One of two upright walls that carry the shafts of a countertop rice machine. Inner face 129 from the middle; places are (y from the front, z above the counter), in mm.

- Bearing housings, 34 spigot, three M3 on a 41 circle: (300,373), (390,373), (270.75,267.5), (353.25,267.5), (340,213), (125,75), (278,93.5)
- Gearmotors, 24 pilot, four M4 on a 70 circle: (472.5,373), (435.5,273.3), (437,211), (372,66), (223,66)
- Idler studs, M6: (332.7,410.1), (388.3,202.2), (338,163.5), (284,163.5), (323,72.8), (173.5,65.1). Worst load about 670 N, 32 out from the wall.
- A housing at (284,213) and a 16 shaft at (320,90) swing ±8.2° about (284,163.5).
- Base top at z 23; a drawer fills the floor inside the wall.
- Holes shared with the base, from the middle: 5 mm dowels at 152, y 160 and 420; M5 screws at 152, y 125, 300 and 455; M8 foot studs at 156, y 55 and 525. The side cover's lower M4 screws come up through the base at 163, y 90 and 490.
- A side cover and half a hopper hang on M4 screws from above at z 459.6, 144 from the middle, y 260 and 516.
- Bush of a rocking shaft, 12 outside: (378,228). Cable grommet, 20 hole: (530,275).
- Light curtain: upright window 6 wide and 46 long, its middle at (235,157); M4 screws at (246,141) and (246,173).
- Screw places for deck, rails, rods, blade guides, splash wall, front strip, fascia plate and electrical chassis: see their drawings.
- Wet, salty kitchen; 1,000 a year.

Nearly every feature is a hole, so the wall is a flat sheet cut by laser. 304 stainless stands the salt and needs only passivating.

The sheet is 3 mm thick. Its foot is bent outward, because the drawer takes the floor inside. The foot gets two 5 mm dowel holes for position and screw holes for strength. Two small tabs bent outward at the top are tapped M4 and carry cover and hopper.

Bending moves holes slightly, so the seven bearing seats are bored to 34 mm afterwards in one set-up. The five motor pilots (24.2 mm) and the six idler holes (6.2 mm) are finished in the same set-up, because their gears mesh with those on the seats; the laser leaves all eighteen undersize. That keeps the seats true to each other and the gears at their right distances.

The swinging housing and shaft pass through straight slots, 36 and 19 mm wide. At the middle of the swing's arc these leave about 0.5 and 0.7 mm.

The idler load puts 670 N × 32 mm = 21 N·m into the sheet at one stud. The local bending there should be measured on the first machine.

The part in build123d (millimetres):

```python
"""Left plate."""

import math
from build123d import *

BAY = 129  # half the width between the cheeks
HOPPER_Z = 463
ABS_WALL = 3
SHELL_TABS, SHELL_LUGS = [(144, y) for y in (260, 516)], [(163, y) for y in (90, 490)]  # (x, y) of a shell's screws from above and from below
HOOD_EARTH = (412.5, 177)
GUARD_MAGNET = (116, 214)
SIDES, CUT = (-1, 1), Mode.SUBTRACT


def polar(centre, radius, angle):
    return (centre[0] + radius * math.cos(math.radians(angle)), centre[1] + radius * math.sin(math.radians(angle)))


def bearing_to(a, b):
    return math.degrees(math.atan2(b[1] - a[1], b[0] - a[0]))


def meet(a, ra, b, rb, side):
    """The point ra from a and rb from b, to the left (1) or right (-1) of the line from a to b."""
    d = math.dist(a, b)
    return polar(a, ra, bearing_to(a, b) + side * math.degrees(math.acos((ra * ra + d * d - rb * rb) / (2 * ra * d))))


PLATE_T, SHEET_T = 3, 1.5
WALL_X, FOOT_H = BAY + PLATE_T, 20
FLOOR_Z = FOOT_H + PLATE_T
FEET, BASE_SCREWS = [(156, 55), (156, 525)], [(152, y) for y in (125, 300, 455)]  # (x, y)
DOWELS, TAB_Z = [(152, 160), (152, 420)], HOPPER_Z - ABS_WALL - 0.4
DECK_Z = 107
DECK_SCREWS = [(38, 97), (161, 97), (445, 97)]
STRIP_SCREW = (12, 95)
SPLASH_SCREWS, BACK_SCREWS = [(488, 153), (480, 447), (552, 447)], [(252, 335), (252, 410)]
CHASSIS_SCREWS = [(520, 217), (520, 423)]
FRONT_ROD, REAR_ROD = (235, 232), (385, 303)
OUTLET_Y = 312
AGITATORS = [(300, 373), (390, 373)]
UPPER_D, LOWER_D, UPPER_GAP, GAP = 60, 48, 22.5, 8
UPPER = [(OUTLET_Y + s * (UPPER_D + UPPER_GAP) / 2, 267.5) for s in SIDES]  # 2 from the lower pair, less than a grain
LOWER = [(OUTLET_Y + s * (LOWER_D + GAP) / 2, 213) for s in SIDES]
RICE_EYE = (OUTLET_Y, 322)
MODULE = 1.5
LARGE = 55
SMALL = 30
IDLER = 36
HOUSING_D = 34
FLANGE_PCD = 41
MOTOR_PCD = 70
MOTOR_PILOT = 24


def apart(a, b):
    return MODULE * (a + b) / 2


AGITATOR_MOTOR, UPPER_MOTOR = polar(AGITATORS[1], apart(LARGE, LARGE), 0), polar(UPPER[1], apart(LARGE, LARGE), 4)
LOWER_MOTOR = SHUTTER_MOTOR = (437, 211)
PLATE_MOTOR, FOLD_MOTOR, PINION_SHAFT, CAMSHAFT = (372, 66), (223, 66), (278, 93.5), (125, 75)
SWING_PIVOT = polar(LOWER[0], apart(SMALL, IDLER), 270)
IDLERS = {"agitator idler": meet(AGITATORS[1], apart(LARGE, IDLER), AGITATORS[0], apart(SMALL, IDLER), -1),
          "feed idler": meet(LOWER[1], apart(SMALL, IDLER), LOWER_MOTOR, apart(SMALL, IDLER), -1),
          "reversing idler": meet(LOWER[1], apart(SMALL, IDLER), SWING_PIVOT, apart(IDLER, IDLER), 1),
          "pivot idler": SWING_PIVOT,
          "plate idler": meet(PINION_SHAFT, apart(SMALL, IDLER), PLATE_MOTOR, apart(SMALL, IDLER), -1),
          "cam idler": meet(CAMSHAFT, apart(SMALL, IDLER), FOLD_MOTOR, apart(SMALL, IDLER), -1)}
SWING_ANGLE = 8.2
SWING_SHAFT = (320, 90)
SWING_D = 16
SCREW_X = 50
NUT_LENGTH = 32
ROCK_SHAFT = (378, 228)
ARM = 40
CRANK = 12
ROD = 63
ARM_PIN = meet(ROCK_SHAFT, ARM, SHUTTER_MOTOR, ROD - CRANK, -1)  # the crank stands at its dead centre
CRANK_PIN = polar(SHUTTER_MOTOR, CRANK, bearing_to(ARM_PIN, SHUTTER_MOTOR))
GUIDE_AT = (345, 179)
GUIDE_SCREWS = (-34, 34)
TRAVEL = 260
RAIL_SCREWS = [(y, 119) for y in (42, 202, 362, 522)]
FOLD_Y = CAMSHAFT[0]
HINGE_Z = 146.5
HINGE_PITCH = 38
TOP_HINGE, FRONT_HINGE, REAR_HINGE = [FOLD_Y + k * HINGE_PITCH for k in (-1.5, -0.5, 0.5)]
POST_X = 119.3
LINK_FIXED = (FRONT_HINGE + 4, HINGE_Z + 10)
LEVER_PIVOT = (FOLD_Y + 60, 85)
LEVER_RODS = [LEVER_PIVOT, (2 * FOLD_Y - LEVER_PIVOT[0], LEVER_PIVOT[1])]
SIGNALS_OUT = (530, 275)
GROMMETS = {1: [(540, 392), (226, 391), SIGNALS_OUT, (226, 422)], -1: [SIGNALS_OUT]}  # by side: mains out and in, signals out and in
WALL_SENSORS = {"rice": (RICE_EYE, 103), "guard": ((235, GUARD_MAGNET[1]), 116), "drawer": ((24, 45), 118), "plate": ((LINK_FIXED[0] + TRAVEL, 143), POST_X + SHEET_T + 1)}  # place, x of the face
CURTAIN_AT, BEAMS, BEAM_PITCH, CURTAIN_WINDOW = (235, 157), 5, 10, 6  # the middle beam; the two above it clear the thickest sheet and the plate's posts
CURTAIN_HOLES = [(11, -16), (11, 16)]
BRACKET_HOLES = [(17, -8), (17, 8)]


def facing(point, way, across=None):
    """The place whose z points along way and whose x points along across."""
    return Plane(point, x_dir=across, z_dir=way).location


def crosswise(x, at, way, turn=0):
    """A place on the cross axis through at; its x is turned from the rear toward the top."""
    return facing((x, *at), (way, 0, 0), (0, *polar((0, 0), 1, turn)))


def outward(side, at, out=0, turn=0):
    return crosswise(side * (WALL_X + out), at, side, turn)


def flange_holes(at, turn=0):
    return [polar(at, FLANGE_PCD / 2, turn + a) for a in (0, 120, 240)]


def motor_holes(at):
    return [polar(at, MOTOR_PCD / 2, a) for a in (45, 135, 225, 315)]


CRANK_TURN = bearing_to(SHUTTER_MOTOR, CRANK_PIN)
BRACKETS = {"shutter": outward(1, polar(SHUTTER_MOTOR, CRANK + 29, CRANK_TURN), 0, CRANK_TURN), "cam": outward(1, polar(CAMSHAFT, CRANK + 15, 0)),
            "thickness": Pos(SCREW_X + 21, SWING_SHAFT[0] + NUT_LENGTH / 2 + 3, FLOOR_Z)}


def outline(*corners):
    """A face through corners (u, v), or (u, v, radius) where the corner is rounded."""
    points, ends, edges = [Vector(c[0], c[1]) for c in corners], [], []
    for k, corner in enumerate(corners):
        p, radius = points[k], corner[2] if len(corner) > 2 else 0
        back, on = (points[k - 1] - p).normalized(), (points[(k + 1) % len(points)] - p).normalized()
        half = math.radians(back.get_angle(on)) / 2
        ends.append((p + back * (radius / math.tan(half)), p + on * (radius / math.tan(half))))
        if radius:
            edges.append(Edge.make_three_point_arc(ends[k][0], p + (back + on).normalized() * (radius / math.sin(half) - radius), ends[k][1]))
        edges.append(k)
    lines = {k: (ends[k][1], ends[(k + 1) % len(ends)][0]) for k in range(len(ends))}
    return Face(Wire([Edge.make_line(*lines[e]) if isinstance(e, int) else e for e in edges if not isinstance(e, int) or (lines[e][0] - lines[e][1]).length > 1e-6]))


def panel(u0, u1, v0, v1, radius=0):
    return outline((u0, v0, radius), (u1, v0, radius), (u1, v1, radius), (u0, v1, radius))


def disc(at, d):
    return Face(Wire.make_circle(d / 2)).translate((*at, 0))


def link(a, da, b, db):
    """Two circles and their common tangents."""
    way, spread = bearing_to(a, b), math.degrees(math.acos((da - db) / 2 / math.dist(a, b)))
    p, q = [polar(a, da / 2, way + t) for t in (spread, 180, -spread)], [polar(b, db / 2, way + t) for t in (-spread, 0, spread)]
    return Face(Wire([Edge.make_three_point_arc(*p), Edge.make_line(p[2], q[0]), Edge.make_three_point_arc(*q), Edge.make_line(q[2], p[0])]))


def folded(t, *line):
    """The section of bent sheet: t thick to the left of the line, inner radius t."""
    points, near, far = [Vector(*p) for p in line], [], []
    ways = [(b - a).normalized() for a, b in zip(points, points[1:])]
    for p, a, b in zip(points, [ways[0], *ways], [*ways, ways[-1]]):
        q, turn = p + Vector(-(a + b).Y, (a + b).X) * (t / (1 + a.dot(b))), a.cross(b).Z
        radii = (0, 0) if abs(turn) < 1e-6 else (2 * t, t) if turn > 0 else (t, 2 * t)
        near.append((p.X, p.Y, radii[0]))
        far.append((q.X, q.Y, radii[1]))
    return outline(*near, *far[::-1])


def at_x(face, x):
    return Plane.YZ.offset(x) * face


def at_y(face, y):
    return Plane.XZ.offset(-y) * face


def at_z(face, z):
    return Plane.XY.offset(z) * face


def several(faces):
    return faces if isinstance(faces, list) else [faces]


def extrude_x(faces, x0, x1, mode=Mode.ADD):
    """Extrudes sketches drawn in (y, z); extrude_y takes (x, z) and extrude_z (x, y)."""
    extrude([at_x(f, x0) for f in several(faces)], x1 - x0, dir=(1, 0, 0), mode=mode)


def extrude_y(faces, y0, y1, mode=Mode.ADD):
    extrude([at_y(f, y0) for f in several(faces)], y1 - y0, dir=(0, 1, 0), mode=mode)


def extrude_z(faces, z0, z1, mode=Mode.ADD):
    extrude([at_z(f, z0) for f in several(faces)], z1 - z0, dir=(0, 0, 1), mode=mode)


def discs(places, d):
    return [disc(p, d) for p in places]


def swung(point, angle):
    return polar(SWING_PIVOT, math.dist(SWING_PIVOT, point), bearing_to(SWING_PIVOT, point) + angle)


def curtain_window(at, play=0):
    reach = (BEAMS - 1) * BEAM_PITCH / 2
    return link((at[0], at[1] - reach), CURTAIN_WINDOW + play, (at[0], at[1] + reach), CURTAIN_WINDOW + play)


def curtain_screws():
    return [(CURTAIN_AT[0] + y, CURTAIN_AT[1] + z) for y, z in CURTAIN_HOLES]


side = -1

seats = [*AGITATORS, *UPPER, LOWER[1], CAMSHAFT, PINION_SHAFT]
motors = [SHUTTER_MOTOR] if side > 0 else [AGITATOR_MOTOR, UPPER_MOTOR, LOWER_MOTOR, PLATE_MOTOR, FOLD_MOTOR]
guide = [(GUIDE_AT[0] + y, GUIDE_AT[1]) for y in GUIDE_SCREWS]
holes = [*discs(seats, HOUSING_D), *discs([p for s in seats for p in flange_holes(s, 180 * (s[1] < DECK_Z))], 3), disc(ROCK_SHAFT, 12),
         *discs(motors, MOTOR_PILOT + 0.2), *discs([p for m in motors for p in motor_holes(m)] + guide + RAIL_SCREWS + CHASSIS_SCREWS, 4.5),
         *discs([FRONT_ROD, REAR_ROD, *LEVER_RODS], 5.5), *discs([SWING_PIVOT] if side > 0 else list(IDLERS.values()), 6.2),
         *discs([*DECK_SCREWS, STRIP_SCREW, *SPLASH_SCREWS, *BACK_SCREWS], 3.4),
         curtain_window(CURTAIN_AT, 0.4), *discs(curtain_screws(), 4), *discs(GROMMETS[side], 20),
         *[link(swung(p, -SWING_ANGLE), d, swung(p, SWING_ANGLE), d) for p, d in ((LOWER[0], HOUSING_D + 2), (SWING_SHAFT, SWING_D + 3))]]
if side > 0:
    holes += [disc(HOOD_EARTH, 3), *discs([at for at, _ in WALL_SENSORS.values()], 8),
              *discs([tuple((BRACKETS[b] * Pos(*p)).position)[1:] for b in ("shutter", "cam") for p in BRACKET_HOLES], 3)]
with BuildPart() as plate:
    extrude_x(outline((4.5, 32), (570, 32), (570, 458.5, 3), (203, 458.5, 3), (203, 318.5, 3), (227, 318.5, 2), (227, 145.5, 2), (38, 145.5, 10), (4.5, 121)), side * BAY, side * WALL_X)
    foot = [(side * BAY, 32), (side * BAY, FLOOR_Z), (side * 170, FLOOR_Z)]
    extrude_y(folded(PLATE_T, *foot[::side]), 25, 550)
    for places, d in ((FEET, 9), (BASE_SCREWS + SHELL_LUGS, 5.5), (DOWELS, 5)):
        extrude_z(discs([(side * x, y) for x, y in places], d), FLOOR_Z, FLOOR_Z + PLATE_T, CUT)
    for x, y in SHELL_TABS:  # they carry the shell, and the hopper on it
        extrude_x(panel(y - 18, y + 18, TAB_Z - 9, HOPPER_Z), side * BAY, side * WALL_X, CUT)
        extrude_y(folded(PLATE_T, *[(side * (x + 8), TAB_Z), (side * BAY, TAB_Z), (side * BAY, TAB_Z - 9)][::side]), y - 15, y + 15)
        extrude_z(disc((side * x, y), 4), TAB_Z - PLATE_T, TAB_Z, CUT)
    extrude_x(holes, side * BAY, side * WALL_X, CUT)

result = plate.part
```
